- Lifts one corner of a 50 g toy quadcopter, turning anticlockwise seen from above.
- Thrust: 12.5 gf in hover, 18.5 gf at 18,000 rpm. The motor gives 0.95 mN m at most.
- Motor shaft: 1.0 mm across, standing 7 mm above the motor's face. The rim of the pod round it rises 1.35 mm above that face.
- Neighbouring shafts are 74 and 76 mm apart and carry propellers of the same diameter.
- Children change it with their fingers: no more than 40 N to pull off, and it must not fly off.
- It has to be told from its clockwise partner by a single mark; the partner has two.
- It strikes walls, floors and hands.
- 200,000 a year.

A large slow disc needs the least power, so I go to 59.6 mm. That leaves 14.4 mm to the nearest neighbour. The blades have 33 mm of pitch, held to 23° over the inner 12 mm, and are widest, 10.3 mm, about halfway out. I estimate 0.64 mN m in hover, and the thrust still needs a bench test.

Polypropylene bends in a strike where a stiffer plastic would chip. The edges are round and 0.7 mm thick, which is kinder to fingers and lets the blades fill from one gate in the hub's top.

The bore is 1.04 mm, so it slides on easily, then 0.94 mm over its last 1.1 mm. Only that short length grips, and I expect about 25 N to pull it off. This depends on the bore, so ±0.03 mm is held there. With a grip of 1.3 mm the tightest bore could still take about 45 N, which is 5 N too much. At 1.1 mm it takes about 38 N, and the loosest still holds with 13 N against 0.18 N of lift. The pull still needs a test. The hub starts 0.2 mm above the pod's rim. One raised bar on each blade marks the hand.

CAD program (build123d, mm):

```python
"""Propeller CCW, upright; z = 0 is the hub's lower end, 1.55 mm above the motor's face.

POD_TOP, MOTOR_TOP and PROP_Z are heights above the tips of the aircraft's feet.
"""

import math
from bisect import bisect
from build123d import *

SIDES = (1, -1)
POD_TOP = 37
POD_DISH = 0.35
POD_LIP = 1
SHAFT_PRESS = 0.06
SHAFT_D = 1
SHAFT_OUT = 7
MOTOR_TOP = POD_TOP - POD_DISH - POD_LIP
PROP_Z, PROP_PITCH, ROOT_ANGLE, CAMBER, EDGE_THICK = 37.2, 33, 23, 0.02, 0.7
HUB_BASE_D, HUB_NECK_D, HUB_D, HUB_HIGH, HUB_BAND, HUB_DIMPLE, BLADE_Z = 4.8, 5.2, 5.9, 9.3, 3, 1.2, 4.5
BLADE_ROWS = [(0.8, 4.8, 1.1), (4, 5.8, 1), (8, 8.2, 0.88), (12, 9.6, 0.8), (16, 10.3, 0.75), (20, 9.9, 0.74), (24, 8.6, 0.73), (27, 6.6, 0.72), (29, 4, 0.72), (29.8, 1.4, 0.72)]  # radius, chord, thickness
BLADE_STATIONS = (0.8, 3.2, 6, 9, 12, 15, 18, 21, 23.5, 25.5, 27, 28.2, 29, 29.5, 29.8)
BORE_PLAY = 0.04
BORE_GRIP = 1.1  # short enough that fingers can pull off the tightest bore
BORE_END = MOTOR_TOP + SHAFT_OUT - PROP_Z
MARK_AT, MARK_PITCH, MARK_WIDE, MARK_HIGH, MARKS = 5.5, 1.6, 0.8, 0.2, {"CW": 2, "CCW": 1}  # raised bars on each blade tell the hand


def tan(angle):
    return math.tan(math.radians(angle))


def through(rows, x):
    """The row at x, on curves that pass through the given rows and never overshoot them."""
    rates = [[(v - u) / (b[0] - a[0]) for u, v in zip(a, b)] for a, b in zip(rows, rows[1:])]
    slopes = [rates[0], *([2 * p * q / (p + q) if p * q > 0 else 0 for p, q in zip(a, b)] for a, b in zip(rates, rates[1:])), rates[-1]]
    k = min(max(bisect([r[0] for r in rows], x) - 1, 0), len(rows) - 2)
    h = rows[k + 1][0] - rows[k][0]
    t = (x - rows[k][0]) / h
    return [(1 + 2 * t) * (1 - t) ** 2 * a + t * (1 - t) ** 2 * h * p + t * t * (3 - 2 * t) * b + t * t * (t - 1) * h * q
            for a, b, p, q in zip(rows[k], rows[k + 1], slopes[k], slopes[k + 1])]


def outline(points, inset=0, corner=0):
    """A polygon, drawn anticlockwise."""
    area = sum(a[0] * b[1] - a[1] * b[0] for a, b in zip(points, [*points[1:], points[0]]))
    with BuildSketch() as sketch:
        Polygon(*(points if area > 0 else points[::-1]), align=None)
        if inset:
            offset(amount=-inset, kind=Kind.INTERSECTION)
        if corner:
            fillet(sketch.vertices(), corner)
    return sketch.sketch


def across(profile, plane, half):
    """A profile on Plane.XZ or Plane.YZ, drawn out to both sides."""
    with BuildPart() as bar:
        extrude(plane * profile, half, both=True)
    return bar.part


def turned(points):
    """Points (radius, z), closed along the axis and turned about z."""
    with BuildPart() as ring:
        revolve(Plane.XZ * outline([(0, points[0][1]), *points, (0, points[-1][1])]), Axis.Z)
    return ring.part


def blade_line(r, past=0):
    """Trailing edge, middle and leading edge of the blade's mean line at radius r, and its thickness."""
    _, chord, thick = through(BLADE_ROWS, r)
    angle = min(math.atan(PROP_PITCH / (2 * math.pi * r)), math.radians(ROOT_ANGLE))
    reach = 1 + 2 * past / chord
    return [Vector(r, u * chord / 2 * math.cos(angle), BLADE_Z + u * chord / 2 * math.sin(angle) + CAMBER * chord * (1 - u * u)) for u in (-reach, 0, reach)], thick


def blade():
    wires = []
    for r in BLADE_STATIONS:
        mean, thick = blade_line(r)
        ends = [mean[k] + (mean[1] - mean[k]).normalized() * EDGE_THICK / 2 for k in (0, 2)]
        back, face = ([p + Vector(0, 0, s * t / 2) for p, t in zip((ends[0], mean[1], ends[1]), (EDGE_THICK, thick, EDGE_THICK))] for s in SIDES)
        noses = [end + Vector(0, s * EDGE_THICK / 2, 0) for end, s in zip(ends, (-1, 1))]
        wires.append(Wire([Edge.make_spline(back, parameters=[0, 1, 2]), Edge.make_spline([back[2], noses[1], face[2]], tangents=[(0, 1, 0), (0, -1, 0)]),
                           Edge.make_spline(face[::-1], parameters=[0, 1, 2]), Edge.make_spline([face[0], noses[0], back[0]], tangents=[(0, -1, 0), (0, 1, 0)])]))
    return Solid.make_loft(wires)


def blade_mark(r):
    (back, middle, front), thick = blade_line(r)
    ends = [middle + (end - middle) * 0.45 for end in (back, front)]
    return Pos(r, 0) * across(outline([*((p.Y, p.Z) for p in ends), *((0.9 * p.Y, p.Z + thick / 2 + MARK_HIGH) for p in ends[::-1])]), Plane.YZ, MARK_WIDE / 2)


def hub_bore():
    guide, grip = (SHAFT_D + BORE_PLAY) / 2, (SHAFT_D - SHAFT_PRESS) / 2
    return turned([(guide + 0.3, 0), (guide, 0.4), (guide, BORE_END - BORE_GRIP - 0.2), (grip, BORE_END - BORE_GRIP), (grip, BORE_END)])


marks = MARKS["CCW"]

low, high = BLADE_Z - HUB_BAND / 2, BLADE_Z + HUB_BAND / 2
with BuildPart() as p:
    with BuildSketch(Plane.XZ):
        with BuildLine():
            Polyline((HUB_DIMPLE / 2, HUB_HIGH), (HUB_DIMPLE / 2 - 0.05, HUB_HIGH - 0.15), (0, HUB_HIGH - 0.15), (0, 0), (HUB_BASE_D / 2, 0), (HUB_NECK_D / 2, low - 0.8), (HUB_D / 2, low), (HUB_D / 2, high))
            TangentArc((HUB_D / 2, high), (HUB_DIMPLE / 2, HUB_HIGH), tangent=(-tan(6), 1))
        make_face()
    revolve(axis=Axis.Z)
    with PolarLocations(0, 2):
        add(blade() + [blade_mark(MARK_AT + k * MARK_PITCH) for k in range(marks)])
    add(hub_bore(), mode=Mode.SUBTRACT)

result = p.part
```
